At the tail of a ward delivery robot a small shelf carries the wheel driver, with the charging contacts hung below it. I need the posts that hold this shelf above the base plate. The base plate is 5 mm thick and its top is the datum; the shelf's underside is 97 mm above it and the shelf is 4 mm thick. Both have 6.6 mm holes for M6x16 button screws, which come from below and from above. The four posts stand at the corners of a 60 x 91 mm rectangle. A battery bracket 40 mm wide lies midway between the two rows, so keep each post within 9 mm of its own axis. The shelf and what it carries weigh about 1 kg, and the dock pushes on it level with 40 N. Floors are wet-mopped. We need 800 a year.

The length is fixed at 97 mm, and a screw enters each end. A plain round post does that from bright 6061 bar: saw, face, tap both ends.

At 14 mm diameter there are 4 mm of metal round the M6 thread, and the end face bears well outside the 6.6 mm holes. It also stays inside the 9 mm limit. The screws reach 11 mm into the foot and 12 mm into the head, so 15 mm of full thread with a pilot 3 mm deeper leaves room below the tips.

The dock's 40 N is 10 N a post. Held square at both ends, a post sees 10 x 97/2 = 485 N mm, which is about 2 MPa at the threaded section. Strength doesn't set the diameter; the thread and the seat do. Both rims have a 0.5 mm chamfer, so no burr lifts the post off its plate. Both ends are alike, so it can't be fitted upside down.

The model, in CadQuery:

```python
"""Shelf post."""

from math import radians, tan
import cadquery as cq

PLATE_T = 5
PLATE_Z = 26
TAIL_PLATE_Z = 128
PITCH = {3: 0.5, 4: 0.7, 5: 0.8, 6: 1}
TAPPED = {3: 8, 4: 11, 5: 14, 6: 15}
PILOT = 3
EDGE = 0.5
PLATE_TOP = PLATE_Z + PLATE_T


def blind_thread(m):
    core, deep = (m - PITCH[m]) / 2, TAPPED[m] + PILOT
    return (
        cq.Workplane("XZ")
        .polyline([
            (0, 0),
            (m / 2, 0),
            (m / 2, -TAPPED[m]),
            (core, -TAPPED[m]),
            (core, -deep),
            (0, -deep - core * tan(radians(20))),
        ])
        .close()
        .revolve(360, (0, 0), (0, 1))
    )


name = "Shelf post"

d, length, m = 14, TAIL_PLATE_Z - PLATE_TOP, 6
thread = blind_thread(m)

post = (
    cq.Workplane("XY")
    .circle(d / 2)
    .extrude(length)
    .faces("<Z or >Z")
    .edges()
    .chamfer(EDGE)
    .cut(thread.translate((0, 0, length)))
    .cut(thread.rotate((0, 0, 0), (1, 0, 0), 180))
)

result = post
```
